A small four-stage gearbox drives a toy's legs, and a second one turns its waist; both need the same housing, 200,000 a year, closed by a lid. Taking the output axis as origin and the lid's inner face as zero, wheels 19.7 mm across turn about (0, 0) and (11.25, 5.45), a 7.3 mm motor pinion about (22.5, 0), and the teeth reach 11.4 mm deep, a 9 mm hub at the origin 12.6 mm; a fixed 3 mm shaft at (11.25, 5.45) ends 13 mm deep, and a 7 mm acetal journal leaves through the floor at the origin, ending 16.4 mm deep. The lid has 2.9 mm holes at (10, −10) and (0, 14.4), and three keys that reach 1.2 mm into the box and centre it by its inner walls, with their outer faces at x = 30.1, y = −11.4 and y = 16.2; the journal turns at about 60 rpm and takes 90 N sideways when a leg is held, and the room is 50 by 36 by 18 mm.

One open box, drawn straight off its core, holds the fixed shaft and the output bearing, so their centres come from a single piece of tooling. ABS is accurate enough for 12.5 mm gear centres and cheap at 200,000.

The walls are 1.4 mm and the box is 14.2 mm deep, which leaves nearly 1 mm round the wheels. The floor is thickened outward into a 10.4 mm boss, so the 7.1 mm bore is 3.2 mm long and bears over 2.6 mm between its lead-ins: 90 N / (7 × 2.6) is about 5 MPa, modest for greased acetal at walking speed.

A 5 mm post rises to 11.4 mm below the lid. It holds the fixed shaft in a blind hole and is also the stop for the gears on it. Two 5.4 mm bosses under the lid's holes take the screws.

The model, in FreeCAD:

```python
"""Gear case."""

import math
import FreeCAD as App
import Part
from FreeCAD import Vector

REAR = -1
DRAFT = 0.7
BOSS_DRAFT = 0.6
PILOT_D = 2.05
BOSS_D = 5.4


def outline(points, z=0, inset=0):
    """A closed outline through corners (x, y, radius), moved inward by inset."""
    spots, corners = [Vector(x, y, z) for x, y, r in points], []
    for k, spot in enumerate(spots):
        a = (spot - spots[k - 1]).normalize()
        b = (spots[(k + 1) % len(spots)] - spot).normalize()
        corner = spot + Vector(-a.y - b.y, a.x + b.x, 0) * (inset / (1 + a.dot(b)))
        turn = a.getAngle(b)
        r = points[k][2] - inset
        run, bulge = r * math.tan(turn / 2), r / math.cos(turn / 2) - r
        corners.append([corner - a * run, corner + (b - a).normalize() * bulge, corner + b * run])
    edges = []
    for this, following in zip(corners, [*corners[1:], corners[0]]):
        edges.append(Part.Arc(*this).toShape())
        edges.append(Part.LineSegment(this[-1], following[0]).toShape())
    return Part.Wire(edges)


def pad(points, tip, root, draft=DRAFT, inset=0):
    """A drafted prism that has the outline's size at its tip and grows toward its root."""
    grown = abs(root - tip) * math.tan(math.radians(draft))
    return Part.makeLoft([outline(points, tip, inset), outline(points, root, inset - grown)], True, True)


def peg(x, y, d, tip, root, draft=DRAFT):
    """A drafted round pin, of diameter d at its tip."""
    h, at, way = abs(root - tip), Vector(x, y, tip), Vector(0, 0, root - tip)
    if draft:
        return Part.makeCone(d / 2, d / 2 + h * math.tan(math.radians(draft)), h, at, way)
    return Part.makeCylinder(d / 2, h, at, way)


def pilot(x, y, z, side, depth):
    lead = Part.makeCone(PILOT_D / 2 + 0.5, PILOT_D / 2 - 0.1, 0.6, Vector(x, y, z - side * 0.1), Vector(0, 0, side))
    return peg(x, y, PILOT_D - depth * 0.018, z + side * depth, z - side, 0.52).fuse(lead)


MODULE = 0.5
PINION_TEETH = 12
WHEEL_TEETH = 38
CENTRES, MOTOR_X = MODULE * (PINION_TEETH + WHEEL_TEETH) / 2, 22.5
LAY = (MOTOR_X / 2, math.sqrt(CENTRES**2 - MOTOR_X**2 / 4))
SHAFT_D = 3
LAY_L = 14
RUN = 0.1
JOURNAL_D = 7
JOURNAL_BOSS = 10.4
BOSS_OUT = 1.8
CASE = [(-12.3, -13, 12), (31.7, -13, 5), (31.7, 12, 6), (20, 17.8, 8), (-3, 17.8, 4), (-12.3, 8, 10)]
CASE_DEPTH = 14.2
CASE_WALL = 1.4
CASE_SCREWS = [(10, -10), (0, 14.4)]


def bore(d, z0, z1):
    """A through hole with a lead-in at both ends."""
    low = Part.makeCone(d / 2 + 0.2, d / 2, 0.3, Vector(0, 0, z0))
    middle = Part.makeCylinder(d / 2, z1 - z0 - 0.6, Vector(0, 0, z0 + 0.3))
    high = Part.makeCone(d / 2, d / 2 + 0.2, 0.3, Vector(0, 0, z1 - 0.3))
    return low.multiFuse([middle, high])


floor = CASE_WALL - CASE_DEPTH
case = pad(CASE, -CASE_DEPTH, 0, inset=0.17)
case = case.cut(pad(CASE, floor, 1, inset=CASE_WALL + 0.15))

bosses = [peg(x, y, BOSS_D, 0, floor - 0.5, BOSS_DRAFT) for x, y in CASE_SCREWS]
bosses.append(peg(*LAY, 5, floor + 1.4, floor - 0.5))
bosses.append(peg(0, 0, JOURNAL_BOSS, -CASE_DEPTH - BOSS_OUT, floor - 0.5))
case = case.multiFuse(bosses).removeSplitter()

holes = [pilot(x, y, 0, REAR, 11) for x, y in CASE_SCREWS]
holes.append(peg(*LAY, SHAFT_D, 0.95 - LAY_L, 0, 0))
holes.append(bore(JOURNAL_D + RUN, -CASE_DEPTH - BOSS_OUT, floor))
for hole in holes:
    case = case.cut(hole)

result = case
Part.show(result)
```
